A tap-off box has hooks that the fitter swings open by 20 degrees. They must stay open by themselves, then let go when he presses them back. We need the catch that does it, two a box, 20,000 a year.

Take x from the middle of the box. The catch sits on a flat boss, 7 across, with a hole for a 2.9 mm tapping screw at x = 46.5. From x = 53 to 60.5 it lies between two cheeks 11 mm apart. Beyond that it is free.

The hook's lever is a 2 mm plate with a pointed tooth on top. Swinging inward, the tooth comes under the catch at about x = 77 and would lift it 3 mm. With the hook fully open, its point stands at x = 72.8, 1.5 above the boss's face, and its outward side slopes at 41 degrees to the catch. The hook turns about x = 93, 44 below the boss's face, and its return spring turns it shut with 0.54 N m. There is free room above. It works inside a closed box, a few hundred times in its life.

The simplest catch is a leaf spring that the tooth lifts and then drops into. It is one flat stamping in 0.6 mm spring-hard 301 stainless, which needs no heat treatment or plating.

The leaf runs from x = 42 to 77 and is 10.5 wide. The cheeks keep it from turning, so one screw in a 3.2 hole is enough.

A window from x = 69 to 75.5 takes the tooth. It is 4.5 wide for a 2 mm lever. The 1.5 mm bridge outside it holds the tooth's outward side, and the hook rests a little short of fully open.

Thickness is settled by the lift. Over 27 mm of free length, 3 mm gives 3 x 190,000 x 0.6 x 3 / (2 x 27²) = 700 MPa, which hard 301 stands. The leaf then presses with about 16 N, which a hand on the hook overcomes. The tooth's slope lets the return spring lift the bridge too, 44 above the pivot and 17.5 inside it: 540 / (44 x sin 41° + 17.5 x cos 41°) = 13 N square to the slope, 10 N of it upward. At 6.5 N/mm the leaf gives 1.5 mm, and the tooth slips out only past 2 mm, so the catch holds even without friction. Corners are rounded, 1.5 outside and 0.5 in the window.

The model, in build123d:

```python
"""Hook catch."""

from build123d import *

TAPPING_CLEAR = 3.2
CATCH_X = (42, 77)
CATCH_W = 10.5
CATCH_T = 0.6
CATCH_SCREW_X = 46.5
CATCH_WINDOW = (6.5, 4.5)
CATCH_BRIDGE = 1.5


def flat(z, up=1):
    return Plane(origin=(0, 0, z), x_dir=(1, 0, 0), z_dir=(0, 0, up))


def prisms(size, places, z0, z1, draft=0, r=0, mode=Mode.ADD):
    """A boss or pocket at each place, round or rectangular, that narrows from z0 to z1."""
    up = 1 if z1 > z0 else -1
    with BuildSketch(flat(z0, up)) as plan:
        with Locations(*[(x, up * y) for x, y in places]):
            if not isinstance(size, tuple):
                Circle(size / 2)
            elif r:
                RectangleRounded(*size, r)
            else:
                Rectangle(*size)
    extrude(plan.sketch, abs(z1 - z0), taper=draft, mode=mode)


# A leaf spring. The lever's tooth lifts it and drops into its window, which holds the hooks open until they are pressed back.
root, tip = CATCH_X
with BuildPart() as leaf:
    prisms((tip - root, CATCH_W), [((root + tip) / 2, 0)], 0, CATCH_T, r=1.5)
    prisms(CATCH_WINDOW, [(tip - CATCH_BRIDGE - CATCH_WINDOW[0] / 2, 0)], 0, CATCH_T, r=0.5, mode=Mode.SUBTRACT)
    prisms(TAPPING_CLEAR, [(CATCH_SCREW_X, 0)], 0, CATCH_T, mode=Mode.SUBTRACT)

result = leaf.part
```
